This is the stator core of a two-pole, three-phase motor that drives a vacuum pump's shaft at 25,000 rpm.

- Housing: an aluminium column with a 96.00 mm bore. The core stops against a shoulder, which is the datum.
- Rotor: a magnet in a sleeve of 47 mm outside diameter, reaching from 1 mm above the datum to 31 mm below it. It gives about 0.5 T at its peak in the gap. The shaft can move 0.15 mm sideways and must touch its safety bearings first.
- Winding: 24 turns a phase, 8.5 A, distributed.
- Torque: 0.32 N m. The core must not turn or slide, however warm the column gets; aluminium grows about 11e-6 per K more than steel.
- The column has a 4 mm radial hole 15 mm below the datum, for a pin that reaches in to radius 45.5 mm.
- Nitrogen under vacuum, so little cooling.
- 1,500 a year.

A two-pole field at 25,000 rpm alternates at 417 Hz, and little gas is there to cool the iron. Stamped 0.35 mm electrical steel, bonded into a stack, keeps eddy losses low. At 30 mm high, the stack lies within the magnet's length.

Twelve slots give each phase two slots a pole. The teeth are 6 mm wide on a pitch of 12.8 mm at the bore, so they carry 0.5 x 12.8 / 6 = 1.1 T. The ring behind the slots is 9.5 mm thick and carries half a pole's flux, 0.5 x 24.5 / 9.5 = 1.3 T. Slot mouths of 2.5 mm let the wires in.

The 49 mm bore leaves 1 mm round the sleeve, well over the 0.15 mm of play.

The outside is ground 0.09 mm oversize and shrunk into the column. That grip is gone after 0.09 / (96 x 11e-6) = 85 K of warming, so a 4.2 mm hole, 3 mm deep at mid-height, takes the pin.

The part in CadQuery (millimetres):

```python
"""Motor core. Its lower end is at z = 0; the shoulder, the brief's datum, is at z = 30."""

from math import radians, tan
import cadquery as cq

CORE_FIT = 0.045
MOTOR_R = 48
SLEEVE_R = 23.5
MOTOR_H = 30
TOOTH_W = 6
SLOT_R = (26.5, 38.5)
PIN_A = 22.5
PIN_D = 4
PIN_IN = 2.5


def motor_slots():
    teeth = cq.Workplane("XY").polarArray(32, 15, 360, 12).rect(20, TOOTH_W).extrude(MOTOR_H)
    return cq.Workplane("XY").circle(SLOT_R[1]).circle(SLOT_R[0]).extrude(MOTOR_H).cut(teeth)


def pin_hole():
    r, depth = (PIN_D + 0.2) / 2, PIN_IN + 0.5
    return (
        cq.Workplane("XZ", origin=(MOTOR_R + CORE_FIT, 0, MOTOR_H / 2))
        .polyline([(0, 0), (0, r), (-depth, r), (-depth - r / tan(radians(118 / 2)), 0)])
        .close()
        .revolve(360, (0, 0, 0), (1, 0, 0))
        .rotate((0, 0, 0), (0, 0, 1), PIN_A)
    )


slots = motor_slots()
openings = cq.Workplane("XY").polarArray(25.5, 0, 360, 12).rect(4, 2.5).extrude(MOTOR_H)

core = (
    cq.Workplane("XY")
    .circle(MOTOR_R + CORE_FIT)
    .circle(SLEEVE_R + 1)
    .extrude(MOTOR_H)
    .cut(slots)
    .cut(openings)
    .cut(pin_hole())
)

result = core
```
